Tray for the works of a hand-held tape cleaner. Datum: nozzle axis, x forward, z 0 at mid-thickness.
- Reels: 32 across, bores 4.2, at (23.5, 13.5) and (64.5, 16), undersides z −3.45.
- Used tape comes forward along y 5.8 and must turn back near x 95. The tape is 4.4 wide, and leaves and returns through the front wall, one run on each side of the slider's stem.
- Pawl: 13×1.8 slot at (43.45, 13.35), turned 68.5°.
- Slider, travelling 10 rearward: deck from z 2.5, front edge x 98.85; stem 2.4 thick; end plug at x 110, down to z −4.7. Its 3 mm spring presses 13 N at x 43, y −4.6, round a 1.8 rod. Its sprung nose at (97, −4.4), down to z 1, must snap free at 9.2.
- Cover, from z 3.95: 1.4 pins with 1.8 ribs at both reels and (95, 7.85).
- Shells, lower face: slot 2×5.6 at (52.4, 6.5), window 13.2×6.5 at (33.2, 11.3).

Pushes reach 30 N. 200,000 a year.

The window must show the tape, so the tray is clear ABS. Everything stands along z, and an open-and-shut mould forms it without slides.

Walls and floor are 1.15 mm. The reels turn on 4 mm axles above thrust collars. A post of 2 mm radius at (95, 7.85) turns the tape: its near side lies at y 5.85, which puts the middle of 0.1 mm tape on 5.8.

The axles and post have holes for the cover's pins: one round, 1.6 mm, and two slots 2 mm long that forgive errors in spacing. The pawl presses onto a key with crush ribs 2 mm across.

The spring's seat is forked so that the rod drops in from above. The fork is 2 mm wide at z 0 and widens evenly to 2.3 mm at z 3.95. Sides that leaned the other way, 2 mm apart at the top, would leave only 1.76 mm just above the rod's place, which catches the 1.8 mm rod and locks the mould's core in by 0.12 mm a side. A small cam bends the slider's nose aside by 1 mm and ends in a sheer edge; an anvil beyond it makes the click.

The front wall stops the slider at rest. At full stroke its plug meets the floor's end: 30 N on about 2.3 × 1.1 mm is 12 MPa.

The model, in CadQuery:

```python
"""Frame."""

import cadquery as cq
from math import atan2, cos, degrees, radians, sin, tan

DRAFT, PLAY, SNUG = 0.6, 0.15, 0.1
STROKE = 10
MID = 8.7
WAIST = -12
WINDOW, WINDOW_L, WINDOW_W = (33.2, 11.3), 13.2, 6.5
SLOT, SLOT_L, SLOT_W = (52.4, 6.5), 2, 5.6
CROWN_Y = (-12, -6, 0, 12, 25, 37)
FRONT_ROOM = {19: (4.1, 6.05, 7.15, 7.5, 7.1, 5.3), 70: (3.6, 5.55, 6.65, 7, 6.6, 4.8), 90: (3.4, 5.35, 6.45, 6.4, 4.9, 3),
              114: (3.1, 5.1, 6.2, 4.8, 2.4, 1)}
REAR_ROOM = {-1: (2.4, 3.5, 4.2, 4.6, 4.1, 2.7), 9: (3.4, 4.7, 5.4, 5.75, 5.3, 3.6), 23: (4.1, 5.7, 6.3, 6.55, 6.1, 4.3),
             44: (5, 6.5, 7.05, 7.2, 6.8, 5), 67: (5.6, 7, 7.4, 7.5, 7, 5.2)}
WALL, FLOOR, CEILING, FRAME_SIDE, FRAME_END = 1.15, -3.6, 3.95, -7.35, 100
SUPPLY, TAKE_UP, FEED_POST = (23.5, 13.5), (64.5, 16), (95, 7.85)
BAY_R, AXLE_R, POST_R, PIN_D, PIN_SLOT, PIN_L = 17.6, 2, 2, 1.6, 2, 2.7
CRUSH = 0.2  # a pressed pin is so much under its hole, and so much over it across its V-shaped crush ribs
FRAME_NOSE, SIDE_RIBS = ((FRAME_END, 12), (87.3, 19.8)), ((96, -7.5, 1.4), (99.3, 13.3, 2.9))  # x, y and length of the ribs that centre the frame in the shell
GUSSET, GUSSET_Y = (4.5, 1.3), 2.8
PANE_TOP = (7.15, 7.7)
BARB_TOP = 7.85
FRONT_RUNNERS, REAR_RUNNERS = ((58, 95, 0), (50, 72, 22), (47, 62, SLOT[1])), ((14, 24, 3), (14, 38, 22))  # from x, to x, at y
SLEEVE_R = 3.2
FLANGE_Z = (-3.45, -2.35)
DECK = (2.5, 3.8)
PAWL = ((SUPPLY[0] + TAKE_UP[0]) / 2, (SUPPLY[1] + TAKE_UP[1]) / 2)
KEY_L, KEY_W, KEY_H, KEY_TURN, KEY_OFF = 13, 1.8, 2.8, 65, -1.5  # off centre, so that the pawl goes in one way only
SPRING_D = 3
SPRING_X = (43, 77)
SPRING_Y = -4.6
ROD_D = 1.8
STEM_T = 2.4
CLICK_ROOT = 82
CLICK_NOSE = (97, -4.4)
CLICK_LIFT = 1
CLICK_AT = 9.2
BLADE_L, BLADE_W, BLADE_H, BLADE_RAMP, ANVIL_L, ANVIL_GAP = 2.6, 0.9, 1.5, 1.15, 2, 0.9


def heading(a, b):
    return degrees(atan2(b[1] - a[1], b[0] - a[0]))


PAWL_TURN = heading(SUPPLY, TAKE_UP)


def crowned(rows, less=0, ruled=False):
    """All that lies between the two crowned faces."""
    sections = []
    for x, heights in rows.items():
        top, under = [cq.Edge.makeSpline([cq.Vector(x, y, way * (h - less)) for y, h in zip(CROWN_Y, heights)]) for way in (1, -1)]
        sections.append(cq.Wire.assembleEdges([
            top,
            cq.Edge.makeLine(top.endPoint(), under.endPoint()),
            under,
            cq.Edge.makeLine(top.startPoint(), under.startPoint()),
        ]))
    return cq.Workplane(obj=cq.Solid.makeLoft(sections, ruled))


def on_bay(centre, angle):
    """The point of a reel's bay at an angle."""
    return centre[0] + BAY_R * cos(radians(angle)), centre[1] + BAY_R * sin(radians(angle))


def frame_plan():
    waist = on_bay(SUPPLY, 252)
    return (
        cq.Workplane()
        .moveTo(*on_bay(SUPPLY, 90 + WAIST))
        .threePointArc(on_bay(SUPPLY, 171 + WAIST / 2), waist)
        .lineTo(waist[0] + (waist[1] - FRAME_SIDE) / tan(radians(30)), FRAME_SIDE)
        .lineTo(FRAME_END, FRAME_SIDE)
        .lineTo(*FRAME_NOSE[0])
        .lineTo(*FRAME_NOSE[1])
        .lineTo(*on_bay(TAKE_UP, 45))
        .threePointArc(on_bay(TAKE_UP, 95.5), on_bay(TAKE_UP, 146))
        .close()
    )


def pane(z, inset=0):
    """The ramped pane that snaps into a window of the rear shell, or with an inset its hollow."""
    half = WINDOW_L / 2 - PLAY - inset
    return (
        cq.Workplane("XZ", origin=(*WINDOW, 0))
        .polyline([(-half, z), (half, z), (half - 0.05, inset - PANE_TOP[1]), (0.05 - half, inset - PANE_TOP[0])])
        .close()
        .extrude(WINDOW_W / 2 - PLAY - inset, both=True)
    )


def barb(z):
    """Snaps into a slot of the front shell, and takes the hand's push from it."""
    half = SLOT_L / 2 - PLAY
    return (
        cq.Workplane("XZ", origin=(*SLOT, 0))
        .polyline([(-half, z), (half, z), (half - 0.05, 0.85 - BARB_TOP), (0.4 - half, -BARB_TOP), (0.04 - half, -BARB_TOP)])
        .close()
        .extrude(SLOT_W / 2 - PLAY, both=True)
    )


wall_y, channel = FRAME_SIDE + WALL, SPRING_Y + SPRING_D / 2 + SNUG
cam = (CLICK_NOSE[0] + BLADE_L - CLICK_AT, CLICK_NOSE[1] + CLICK_LIFT - BLADE_W)
height = CEILING - FLOOR

hollow = (
    frame_plan()
    .offset2D(-WALL, "intersection")
    .extrude(height, taper=DRAFT)
    .mirror("XY")
    .translate((0, 0, height))
)
frame = (
    frame_plan()
    .extrude(-WALL)
    .union(frame_plan().extrude(height, taper=DRAFT))
    .cut(hollow)
    .faces("|Z")
    .faces(">Z[1]")
    .edges()
    .fillet(0.3)
)
tray = frame.translate((0, 0, FLOOR))

floor = cq.Workplane(origin=(0, 0, FLOOR))
tray = tray.union(floor.pushPoints([SUPPLY, TAKE_UP]).circle(AXLE_R).extrude(height, taper=DRAFT))
tray = tray.union(floor.pushPoints([FEED_POST]).circle(POST_R).extrude(height, taper=DRAFT))
for x, y, length in SIDE_RIBS:
    tray = tray.union(floor.pushPoints([(x, y)]).rect(WALL, length).extrude(height, taper=DRAFT))

# a hole and two slots for the cover's pins
ceiling = cq.Workplane(origin=(0, 0, CEILING))
tray = tray.cut(ceiling.pushPoints([TAKE_UP]).circle(PIN_D / 2).extrude(-PIN_L - 0.3))
for p in (SUPPLY, FEED_POST):
    tray = tray.cut(ceiling.pushPoints([p]).slot2D(PIN_SLOT, PIN_D, heading(TAKE_UP, p)).extrude(-PIN_L - 0.3))

# thrust collars
tray = tray.union(floor.pushPoints([SUPPLY, TAKE_UP]).circle(SLEEVE_R).extrude(FLANGE_Z[0] - FLOOR))

# cored from below
core = cq.Solid.makeCone(0.85, 0.8, 4.2)
tray = tray.cut(
    cq.Workplane(origin=(0, 0, FLOOR - WALL))
    .pushPoints([SUPPLY, TAKE_UP, FEED_POST])
    .eachpoint(lambda loc: core.moved(loc), True)
)

# the pawl's key, with crush ribs at both ends
key = (
    cq.Workplane(origin=(*PAWL, FLOOR))
    .transformed(rotate=(0, 0, PAWL_TURN + KEY_TURN))
    .center(KEY_OFF, 0)
)
tray = tray.union(key.slot2D(KEY_L - CRUSH, KEY_W - CRUSH).extrude(KEY_H))
tray = tray.union(key.rarray(KEY_L - KEY_W, 1, 2, 1).polygon(4, KEY_W + CRUSH).extrude(KEY_H - 0.6))

# Channel of the return spring: its side also guides the slider's deck, and its seat is forked for the slider's rod
seat = SPRING_X[0] - 1.5
rib = (
    floor.polyline([(seat, wall_y - 0.3), (SPRING_X[0], wall_y - 0.3), (SPRING_X[0], channel), (CLICK_ROOT, channel),
                    (CLICK_ROOT, channel + WALL), (seat, channel + WALL)])
    .close()
    .extrude(height, taper=DRAFT)
)
tray = tray.union(rib)
notch = SPRING_X[1] - STROKE - 0.5
tray = tray.cut(
    cq.Workplane(origin=(notch, channel, DECK[0] - PLAY))
    .box(CLICK_ROOT - notch, WALL, CEILING - DECK[0] + PLAY, centered=False)
)
fork = cq.Workplane("YZ", origin=(seat, SPRING_Y, 0))
narrow = ROD_D / 2 + SNUG
wide = narrow + CEILING * tan(radians(2))  # widens upward, to let the rod in and the mould's core out
tray = tray.cut(
    fork.moveTo(-narrow, 0)
    .threePointArc((0, -narrow), (narrow, 0))
    .lineTo(wide, CEILING)
    .lineTo(-wide, CEILING)
    .close()
    .extrude(SPRING_X[0] - seat)
)

# Click: the cam on its plinth, and the anvil that the nose strikes
plinth, drop = DECK[0] - PLAY - BLADE_H, cam[0] - BLADE_L / 2
for x, length, y, top in ((cam[0], BLADE_L + 0.2, cam[1] + BLADE_W / 2 + 0.1, plinth),
                          (drop - ANVIL_GAP - ANVIL_L / 2, ANVIL_L, CLICK_NOSE[1] - BLADE_W / 2 + PLAY, DECK[0] - PLAY)):
    depth = y - wall_y + 0.3
    tray = tray.union(floor.pushPoints([(x, y - depth / 2)]).rect(length, depth).extrude(top - FLOOR, taper=DRAFT))

# The cam that the click's nose passes on one side on the push and on the other on its way back
x, y, land = BLADE_L / 2, BLADE_W / 2, 0.12
blade = (
    cq.Workplane(origin=(*cam, plinth))
    .polyline([(-x, y), (-x, y - land), (BLADE_RAMP - x, -y), (x, -y), (x, land - y), (x - BLADE_RAMP, y)])
    .close()
    .extrude(BLADE_H)
)
tray = tray.union(blade)

# Gate for the stem and the tape
low, high, sill = STEM_T / 2 + PLAY, STEM_T / 2 + 0.7, FLANGE_Z[1]
gate = (
    cq.Workplane("YZ", origin=(FRAME_END + 1, 0, 0))
    .polyline([(-low, FLOOR), (low, FLOOR), (low, sill - 0.1), (high, sill), (high + 0.1, CEILING),
               (-high - 0.1, CEILING), (-high, sill), (-low, sill - 0.1)])
    .close()
    .extrude(-WALL - 2)
)
tray = tray.cut(gate)

# braces the slider's stop
gusset = (
    floor.pushPoints([(FRAME_END - WALL + 0.5 - GUSSET[0] / 2, GUSSET_Y)])
    .rect(*GUSSET)
    .extrude(DECK[0] - 2 * PLAY - FLOOR, taper=DRAFT)
)
tray = tray.union(gusset)

# Ribs on which the shells ride; one of them braces the barb
for ribs, room in ((FRONT_RUNNERS, crowned(FRONT_ROOM, PLAY / 2, ruled=True)), (REAR_RUNNERS, crowned(REAR_ROOM, PLAY / 2))):
    for x0, x1, y in ribs:
        runner = (
            cq.Workplane(origin=(x0, y - WALL / 2, FLOOR - WALL / 2 - MID))
            .box(x1 - x0, WALL, MID, centered=False)
            .intersect(room)
        )
        tray = tray.union(runner)

tray = tray.union(barb(FLOOR - WALL))
tray = tray.union(pane(FLOOR - WALL)).cut(pane(FLOOR, WALL))

result = tray
```
